The shaft between a gearbox and the wiping wheel of a window robot works near water; each robot has two, 120,000 a year in all. Zero is the wheel-side face of the lower bearing, and plus points into the gearbox.

Both bearings are type 688, 8 x 16 x 5 mm, at 0 to 5 and at 20.8 to 25.8. Between them sits the last gear, from 12.6 to 20.5, with a 10.05 mm bore and two flats 8.25 apart. It slides on from the gearbox end and must not wander along the shaft.

The wheel's hub, in glass-filled PBT, reaches from -12.4 to -2.4. Its bore begins at -10.4, 8.06 wide with flats 6.05 apart, and draft widens both by 0.15 toward its mouth. An M3 x 8 screw holds it through a 2 mm floor at the shaft's end.

Torque peaks at 1.9 N m. The robot's weight, 11 N, acts sideways at -19.4, and suction pushes the wheel inward with about 18 N.

Water reaches the wheel end, so the shaft is stainless 303, which also turns easily. Both journals are turned in one chucking to run true, at 8.005 mm for a light press in the bearings.

Between them the shaft is 10 mm thick. Its two shoulders set the bearings 15.8 mm apart, and the upper one passes the wheel's inward push to its bearing. Flats 8.2 mm apart begin at 12.6; the step where they end stops the gear on one side, and the upper bearing shuts it in on the other.

For the hub, flats 6 mm apart run 0.5 mm past its end, so the hub seats on the shaft's face. Bearing over the bore's whole length, they would press on the plastic with about 55 MPa at their edges at 1.9 N m. But the bore's draft makes them bear near its floor first, and there the plastic dents at about 120 MPa. At that pressure 2.3 mm of length carries the torque (120 x 2.65² x 2.3 = 1,940 N mm), so the hub holds, but gains a little play. Bending is slight: 11 N x 21.9 mm gives 5 MPa at the lower bearing. The M3 thread is 7 mm deep, and the screw uses 6.

CAD program (FreeCAD, mm):

```python
"""Wheel shaft. Z runs from the glass into the gearbox; the brief's zero lies at Z = 19.4."""

from math import radians, tan

import FreeCAD as App
import Part
from FreeCAD import Vector

OUTPUT_Z = (32, 39)
BEARING = (8, 16, 5)  # 688-2RS
BEARING_Z = (19.4, 40.2)
JOURNAL_FIT = 0.005  # k5, over a bearing's bore
JOURNAL_D = BEARING[0] + JOURNAL_FIT
SHAFT_D = 10
SHAFT_Z = 9
GEAR_FLATS = 8.2
HUB_FLATS = 6
HUB_FLATS_Z = 17.5
SHAFT_CHAMFER = 0.4
SHAFT_TAP = (3, 7, 9.5)  # M3: thread and drilled depth
TAP_DRILL = 2.5
LEAD_IN = 0.3


def slope(angle):
    return tan(radians(angle))


def turned(profile):
    """A solid of revolution about an upright axis, from (radius, height) points."""
    points = [Vector(x, 0, z) for x, z in profile]
    face = Part.Face(Part.makePolygon(points + points[:1]))
    return face.revolve(Vector(0, 0, 0), Vector(0, 0, 1), 360)


def both_ends(shape):
    return [shape, shape.rotated(Vector(0, 0, 0), Vector(0, 0, 1), 180)]


low, high, top = BEARING_Z[0] + BEARING[2], BEARING_Z[1], BEARING_Z[1] + BEARING[2]
r, big, ease, drill = JOURNAL_D / 2, SHAFT_D / 2, SHAFT_CHAMFER, TAP_DRILL / 2
thread, depth, drilled = SHAFT_TAP

shaft = turned([
    (0, SHAFT_Z),
    (r - ease, SHAFT_Z),
    (r, SHAFT_Z + ease),
    (r, low),
    (big, low),
    (big, high),
    (r, high),
    (r, top - ease),
    (r - ease, top),
    (0, top),
])
for across, z0, z1 in ((HUB_FLATS, SHAFT_Z, HUB_FLATS_Z), (GEAR_FLATS, OUTPUT_Z[0], top)):
    flat = Part.makeBox(12, 6 - across / 2, z1 - z0, Vector(-6, across / 2, z0))
    for cutter in both_ends(flat):
        shaft = shaft.cut(cutter)
shaft = shaft.cut(turned([
    (0, SHAFT_Z),
    (thread / 2 + LEAD_IN, SHAFT_Z),
    (thread / 2, SHAFT_Z + LEAD_IN),
    (thread / 2, SHAFT_Z + depth),
    (drill, SHAFT_Z + depth),
    (drill, SHAFT_Z + drilled),
    (0, SHAFT_Z + drilled + drill / slope(70)),
]))

result = shaft
Part.show(result)
```
